This part bolts a servo motor to its machine and carries the front bearing. All positions are distances behind the mounting face.

The machine has a bore for a 110 h7 pilot, 6 high, and four M8 threads on a 145 circle; the outline is 130 square. Behind, the housing starts at 17 with a 121 bore, 7 deep, and M5 threads at 31 across and 58 up or down from the axis. That joint must be sealed.

The bearing, 52 x 15, lies from 8 to 23. A ring with four M4 screws on a 62 circle clamps it from behind. A 40 x 7 lip seal lies from -5 to 2, and a circlip for a 25 shaft is fitted through the seal's bore, just ahead of the bearing.

The bearing brings 707 N radially at 15.5, and thrust of up to 240 N forward and 150 N rearward; the motor's torque peaks at 21.5 N m. The winding begins at 28. Expect oil mist, IP65 and 20,000 pieces a year.

Seats for a bearing, a seal, a pilot and a spigot share one axis, with ribs and bosses between them. At 20,000 a year that is an A380 die casting, turned at the seats.

A 3 mm web, from 1 to 4, joins hub and rim, with eight ribs behind it that taper from about 3 mm at their edges to 4 at the web. The plate is 11.5 thick. A ring-shaped pocket 8 deep thins each corner but leaves a 15 mm boss round the bolt hole, so the clamping force goes straight through.

The bearing's seat ends at 22.8, so the bearing stands 0.2 proud and the ring always clamps it. The M4 holes are blind: about 4 mm of metal remains between their drill points and the pockets cored from the front. The rim's pockets stop at 11, 6 mm short of the housing's seat. No pocket leads past a seal.

The spigot has a groove for a 2 mm O-ring, squeezed by a quarter. The M5 heads are sunk 7 mm, to stay below the mounting face.

The model, in CadQuery:

```python
"""Front flange."""

from math import atan2, cos, degrees, hypot, radians, sin, tan
import cadquery as cq

FRAME = 130
HALF = FRAME / 2
PLATE_T, PLATE_R = 11.5, 7
PILOT_D, PILOT_H = 109.98, 6
BOLT_CIRCLE, BOLT_HOLE = 145, 9
HOUSING_AT = 17
FLAT, ROOT, BODY_R = 41, 50, 1.5  # half a flat, where the slanted root of a corner recess ends, edge radius
BODY_SCREW = (31, 58)
STOCK = 0.5  # on the machined faces of the casting
DRAFT, CORE_DRAFT, BAY_DRAFT = 1.5, 3, 2.5
CAST_R, FLOOR_R, WEB_T, RIB, RIBS, BOSS_D = 1.5, 1, 3, 2.5, 8, 7.5
RIM_WALL, ROOM_WALL, SCREW_LAND = 2.5, 2, 7.2  # round the pockets that core out the rim
CORED_UNDER = 0.3  # a cored hole's mouth, under the size that it is cut to
LEAD_IN = 0.6
SPIGOT_PLAY = 0.04
GROOVE_W = 2.7
GROOVE_DEEP = 1.5
GROOVE_LAND = 1.5
CLEAR = {3: 3.4, 4: 4.5, 5: 5.5}
FLANGE_END = 22.8  # the bearing stands 0.2 proud, so that the retainer always clamps it
WEB_AT = 1
BOLT_BOSS_D, BOLT_RELIEF_D, BOLT_RELIEF = 15, 22.5, 8  # a ring-shaped pocket thins each corner of the plate
FRONT_RIM_FLOOR, EAR_PIN, PIN_D = 11, (35.5, 50.5), 5
BOSS_CORED_TO = 9  # the bosses of the retainer are cored from the front
RECESS_D, SEAL_BOSS_D, RECESS_RIB_AT = 103, 47, -4
SEAL_D, SEAL_W, SEAL_AT = 40, 7, -5
SEAL_LIP_D, CLIP_ROOM_D, CLIP_ROOM_AT = 35, 45, 5
FRONT_HUB_D, FRONT_ROOM_D, FRONT_RIB_AT = 59, 114, 18
FRONT_SINK_D, FRONT_SINK = 9.5, 7
RETAINER_D = 76
RETAINER_CIRCLE = 62
RETAINER_DRILL = 9
FRONT_REGISTER = 121
FRONT_BEARING = (25, 52, 15, 33.6)
FRONT_BEARING_AT = 8


def turn(point, angle):
    """A point turned about the origin."""
    x, y, a = point[0], point[1], radians(angle)
    return (x * cos(a) - y * sin(a), x * sin(a) + y * cos(a))


def four(*points):
    return [turn(p, 90 * k) for k in range(4) for p in points]


def mirrored(x, y):
    return [(x, y), (-x, y), (-x, -y), (x, -y)]


def circle_of(d, count, start=0):
    return [turn((d / 2, 0), start + 360 * k / count) for k in range(count)]


def lean(height, angle):
    return height * tan(radians(angle))


def turned(corners):
    """A round piece from its half section, through (radius, z) or (radius, z, corner radius)."""
    points = [c[:2] for c in corners]
    half = cq.Sketch().polygon([*points, points[0]])
    for r, z, radius in (c for c in corners if len(c) > 2):
        half = half.reset().vertices(cq.selectors.NearestToPointSelector((r, z, 0))).fillet(radius)
    return cq.Workplane("XZ").placeSketch(half.reset()).revolve(360, (0, 0, 0), (0, 1, 0))


def band(d0, d1, z0, z1):
    return turned([(d0 / 2, z0), (d1 / 2, z0), (d1 / 2, z1), (d0 / 2, z1)])


def level(z):
    return cq.Workplane("XY", origin=(0, 0, z))


def bays(inner_d, outer_d, rib_angles, mouth, floor, bosses=()):
    """The cores of the pockets between a casting's ribs, from their mouth to their floor. Bosses stand on ribs, or at the hub."""
    deep, narrows = floor - mouth, lean(abs(floor - mouth), BAY_DRAFT)
    cores = turned([(inner_d / 2, mouth), (outer_d / 2, mouth), (outer_d / 2 - narrows, floor), (inner_d / 2 + narrows, floor)])
    rib = (
        cq.Workplane("YZ")
        .polyline([(-RIB / 2, mouth), (RIB / 2, mouth), (RIB / 2 + narrows, floor), (-RIB / 2 - narrows, floor)])
        .close()
        .extrude(outer_d, both=True)
    )
    for angle in rib_angles:
        cores = cores.cut(rib.rotate((0, 0, 0), (0, 0, 1), angle))
    for x, y in bosses:
        boss = turned([(0, mouth), (BOSS_D / 2, mouth), (BOSS_D / 2 + narrows, floor), (0, floor)])
        cores = cores.cut(boss.rotate((0, 0, 0), (0, 0, 1), degrees(atan2(y, x))).translate((x, y, 0)))
    cores = cores.edges().filter(lambda e: e.BoundingBox().zlen > abs(deep) / 2).fillet(CAST_R)
    return cores.edges().filter(lambda e: abs(e.Center().z - floor) < 0.01).fillet(FLOOR_R)


def rim_cores(end, room_d, mouth, floor):
    """The cores of the pockets in a rim, outside the room for the winding. end: half the length of the pockets at the sides."""
    inner, deep = room_d / 2 + ROOM_WALL, floor - mouth
    cores = (
        level(mouth).rect(2 * RIM_EDGE, 2 * end).extrude(deep, taper=BAY_DRAFT)
        .union(level(mouth).rect(2 * SCREW_EDGE, 2 * RIM_EDGE).extrude(deep, taper=BAY_DRAFT))
        .cut(turned([(0, mouth), (inner, mouth), (inner + lean(abs(deep), BAY_DRAFT), floor), (0, floor)]))
    )
    cores = cores.edges().filter(lambda e: e.BoundingBox().zlen > abs(deep) / 2).fillet(FLOOR_R)
    return cores.edges().filter(lambda e: abs(e.Center().z - floor) < 0.01).fillet(0.8)


def core_pins(points, d, root, tip):
    """Tapered pins that cast holes a little under their size."""
    return level(root).pushPoints(points).circle((d - CORED_UNDER) / 2).extrude(tip - root, taper=BAY_DRAFT)


def groove_of(register, end, way):
    """The O-ring groove behind the end of a spigot that points this way along z."""
    return band(register - 2 * GROOVE_DEEP, register + 2, end - way * GROOVE_LAND, end - way * (GROOVE_LAND + GROOVE_W))


def spigot_of(register, end, seat, reach):
    """A spigot's turned contour, from its end face out over its seat."""
    r, way = (register - SPIGOT_PLAY) / 2, 1 if end > seat else -1
    return [(r - LEAD_IN, end), (r, end - way * LEAD_IN), (r, seat), (reach, seat)]


def bore_of(d, mouth, floor, to_d):
    """A seat's bored contour, from its lead-in to its shoulder."""
    way = 1 if floor > mouth else -1
    return [(d / 2 + LEAD_IN, mouth), (d / 2, mouth + way * LEAD_IN), (d / 2, floor), (to_d / 2, floor)]


BODY_OUTLINE = four((HALF, FLAT), (ROOT, FLAT), (FLAT, ROOT), (FLAT, HALF))
BODY_REACH, PLATE_REACH = hypot(HALF, FLAT) + 1, hypot(HALF, HALF) - 1
BODY_SCREWS, BOLTS = mirrored(*BODY_SCREW), circle_of(BOLT_CIRCLE, 4, 45)
RETAINER_SCREWS = circle_of(RETAINER_CIRCLE, 4)
RIB_ANGLES = [360 * k / RIBS for k in range(RIBS // 2)]
RIM_EDGE, SCREW_EDGE = HALF - RIM_WALL, BODY_SCREW[0] - SCREW_LAND
FLANGE_SPIGOT = spigot_of(FRONT_REGISTER, FLANGE_END, HOUSING_AT, BODY_REACH)
FLANGE_PILOT = spigot_of(PILOT_D + SPIGOT_PLAY, -PILOT_H, 0, PLATE_REACH)
FRONT_SEAT = bore_of(FRONT_BEARING[1], FLANGE_END, FRONT_BEARING_AT, CLIP_ROOM_D - 2)
SEAL_SEAT = bore_of(SEAL_D, -PILOT_H, SEAL_AT + SEAL_W, SEAL_LIP_D - 2)


def flange_casting():
    s = STOCK
    front, rear, seat = -PILOT_H - s, FLANGE_END + s, HOUSING_AT + s
    pilot, spigot = PILOT_D / 2 + s, FRONT_REGISTER / 2 + s
    seal, bearing, lip = SEAL_D / 2 - s / 2, FRONT_BEARING[1] / 2 - s / 2, SEAL_AT + SEAL_W - s
    narrows = lean(BOLT_RELIEF + s, CORE_DRAFT + 1)
    relief = turned([(BOLT_BOSS_D / 2, -s), (BOLT_RELIEF_D / 2, -s), (BOLT_RELIEF_D / 2 - narrows, BOLT_RELIEF, FLOOR_R),
                     (BOLT_BOSS_D / 2 + narrows, BOLT_RELIEF, FLOOR_R)])
    plate = cq.Sketch().rect(FRAME, FRAME).vertices().fillet(PLATE_R).reset()
    body = cq.Sketch().polygon([*BODY_OUTLINE, BODY_OUTLINE[0]]).vertices().fillet(BODY_R).reset()
    casting = (
        level(PLATE_T).placeSketch(plate).extrude(-PLATE_T - s, taper=DRAFT)
        .union(level(PLATE_T).placeSketch(body).extrude(seat - PLATE_T, taper=DRAFT))
        .union(turned([(0, front), (pilot, front), (pilot + 0.2, -s, FLOOR_R), (pilot + 2, -s), (spigot + 1, seat - 2), (spigot + 1, seat),
                       (spigot + 0.2, seat, 0.5), (spigot, rear), (0, rear)]))
    )
    # Stepped core for seal, circlip and bearing
    casting = casting.cut(turned([(0, front), (seal, front), (seal - 0.45, lip, 0.8), (SEAL_LIP_D / 2, lip), (SEAL_LIP_D / 2 + 0.2, CLIP_ROOM_AT),
                                  (CLIP_ROOM_D / 2 - 0.2, CLIP_ROOM_AT, CAST_R), (CLIP_ROOM_D / 2, FRONT_BEARING_AT + s),
                                  (bearing - 0.65, FRONT_BEARING_AT + s, FLOOR_R), (bearing, rear), (0, rear)]))
    # Ribbed recess in the pilot
    casting = casting.cut(bays(SEAL_BOSS_D, RECESS_D, (45, 135), front, WEB_AT))
    casting = casting.cut(turned([(SEAL_BOSS_D / 2 - 0.5, front), (RECESS_D / 2 + 0.5, front), (RECESS_D / 2 + 0.3, RECESS_RIB_AT, 0.8),
                                  (SEAL_BOSS_D / 2 - 0.3, RECESS_RIB_AT, 0.8)]))
    # Ribbed back, with bosses for the retainer's screws
    casting = casting.cut(bays(FRONT_HUB_D, FRONT_ROOM_D, [angle + 180 / RIBS for angle in RIB_ANGLES], rear, WEB_AT + WEB_T, RETAINER_SCREWS))
    casting = casting.cut(turned([(RETAINER_D / 2, rear), (FRONT_ROOM_D / 2 + 0.3, rear), (FRONT_ROOM_D / 2, FRONT_RIB_AT, FLOOR_R),
                                  (RETAINER_D / 2 + 2, FRONT_RIB_AT, CAST_R)]))
    # Rim, corners and screw holes are cored
    casting = casting.cut(rim_cores(FLAT - RIM_WALL - 1, FRONT_ROOM_D, -s, FRONT_RIM_FLOOR))
    casting = casting.cut(core_pins(mirrored(*EAR_PIN), PIN_D, -s, FRONT_RIM_FLOOR))
    for x, y in BOLTS:
        casting = casting.cut(relief.translate((x, y, 0)))
    return (
        casting.cut(core_pins(BOLTS, BOLT_HOLE, -s, PLATE_T))
        .cut(core_pins(BODY_SCREWS, FRONT_SINK_D, -s, FRONT_SINK - s))
        .cut(core_pins(BODY_SCREWS, CLEAR[5], FRONT_SINK - s, seat))
        .cut(core_pins(RETAINER_SCREWS, PIN_D, WEB_AT, BOSS_CORED_TO))
    )


flange = (
    flange_casting()
    .cut(turned([(0, FLANGE_END), *FLANGE_SPIGOT, (BODY_REACH, FLANGE_END + 2), (0, FLANGE_END + 2)]))
    .cut(groove_of(FRONT_REGISTER, FLANGE_END, 1))
    .cut(turned([(0, -PILOT_H), *FLANGE_PILOT, (PLATE_REACH, -PILOT_H - 2), (0, -PILOT_H - 2)]))
)
for seat in (FRONT_SEAT, SEAL_SEAT):
    flange = flange.cut(turned([(0, seat[0][1]), *seat, (0, seat[-1][1])]))
for points, d in ((BOLTS, BOLT_HOLE), (BODY_SCREWS, CLEAR[5])):
    flange = flange.cut(level(0).pushPoints(points).circle(d / 2).extrude(FLANGE_END))
flange = flange.cut(level(0).pushPoints(BODY_SCREWS).circle(FRONT_SINK_D / 2).extrude(FRONT_SINK))

# Blind holes, each with its drill point
drill = turned([(0, 0), (4 / 2, 0), (4 / 2, -RETAINER_DRILL), (0, -RETAINER_DRILL - 0.18 * 4)])
for x, y in RETAINER_SCREWS:
    flange = flange.cut(drill.translate((x, y, FLANGE_END)))

result = flange
```
